On an upright ball screw, a lock nut clamps the inner rings of two angular contact bearings. Something must carry its force down to the upper ring, because a retaining plate lies around the shaft there.

All heights are from the top of the upper bearing.
- Shaft: 8 mm, with an M8 x 1 thread that goes down to 3.8 mm.
- Inner ring: 12.5 mm outside diameter. The outer ring, which stands still, begins just beyond it.
- Retaining plate: 3 mm thick, with an 18 mm bore. Its four M3 button-head screws sit on a 30 mm circle, and their heads stand 1.65 mm above it.
- Lock nut: M8 x 1, 13 mm across flats, 6.8 mm high, tightened with a spanner.
- A shaft coupling begins at 11.8 mm.

The nut clamps with about 1.5 kN, against a peak thrust of 600 N. The shaft turns at up to 1,500 rpm. One per machine, 200 a year.

A plain ring does it, and only its length is a real choice. At 3 mm the nut would come to the end of the shaft's thread 0.8 mm before it reached the ring, and clamp nothing. Above 5 mm the nut would reach the coupling. With 4 mm the nut sits 1 mm over the plate and ends 1 mm under the coupling. The plate's screw heads reach up to 4.65 mm, so the spanner must be held above them, where it still grips about 6 mm of the nut's height.

The outside is 12 mm, so the ring presses on the inner ring alone and turns 3 mm clear of the plate's bore. The bore is 8.2 mm and slides over the shaft.

That leaves 60 mm² of end face, and 1.5 kN puts 25 MPa on it. Stainless 303 bar carries this easily, turns cleanly and needs no plating that could flake into the bearing.

CAD program (CadQuery, mm):

```python
"""Bearing spacer."""

import cadquery as cq

SPACER_BORE, SPACER_D, SPACER_L = 8.2, 12, 4

result = (
    cq.Workplane("XY")
    .circle(SPACER_D / 2)
    .circle(SPACER_BORE / 2)
    .extrude(SPACER_L)
)
```
